In a hold-down clamp, one vertical plate on the centre line carries both fixed pivots of the linkage. Take the lower pivot as datum. The base's top face, to which the plate is welded, lies 72 mm below it. The arm's pivot is 40 mm behind and 40 mm above it, and there the arm straddles the plate with an 11.8 mm slot. A 15 mm bolt passes through the lower pivot and pulls up with 34 kN; a bush of 13 mm seat at the arm's pivot pushes down with up to 16.8 kN. A link moves in the plate's own plane. With the clamp closed, its round eye, of 10.5 mm radius, is centred 0.6 mm behind and 32 mm above the datum. Yearly need: 1,500.

S355 welds well and is strong enough here: the lower bolt presses with 34,000 / (15 x 11.5) = 197 MPa. The plate is laser cut from 12 mm stock and ground on both faces to 11.5, which leaves 0.3 mm of play in the arm's slot. Both holes are drilled and reamed after welding, so distortion can't shift the pivots.

The foot is 55 mm long. Above it the outline leans back as a neck towards the arm's pivot. The neck is about 32 mm wide at its root, where 16.8 kN acting 22 mm off its middle gives about 225 MPa with the direct load. Its front edge is cut back to pass the link's eye with 1.4 mm to spare. Above the lower hole 10.5 mm of metal remains against the upward pull.

The model, in CadQuery:

```python
"""Upright, drawn lying flat: x runs to the rear, y up, z across the plate from its middle.

The origin is the foot's lower front corner; the brief's datum, the lower pivot, is at LOW_HOLE.
"""

import cadquery as cq

PLATE_T = 11.5
PLATE_W = 55
PLATE_OUTLINE = [(0, 0, 0), (PLATE_W, 0, 0), (PLATE_W, 39, 8), (44, 47, 7), (83.5, 102.5, 16), (83.5, 124.5, 12.5),
                 (63, 124.5, 13), (35, 90, 6), (27, 90, 6), (0, 66, 6)]  # x, y, corner radius
LOW_HOLE, TIP_HOLE = (30.5, 72), (70.5, 112)
TIP_HOLE_D = 13
PIVOT_D = 15
low_hole_d = PIVOT_D

plate = (
    cq.Workplane("XY")
    .polyline([corner[:2] for corner in PLATE_OUTLINE])
    .close()
    .extrude(PLATE_T / 2, both=True)
)
for x, y, radius in PLATE_OUTLINE:
    if radius:
        plate = plate.edges("|Z").edges(cq.selectors.NearestToPointSelector((x, y, 0))).fillet(radius)

plate = (
    plate.faces(">Z")
    .workplane(origin=(0, 0, 0))
    .pushPoints([LOW_HOLE])
    .hole(low_hole_d)
    .faces(">Z")
    .workplane(origin=(0, 0, 0))
    .pushPoints([TIP_HOLE])
    .hole(TIP_HOLE_D)
)

result = plate
```
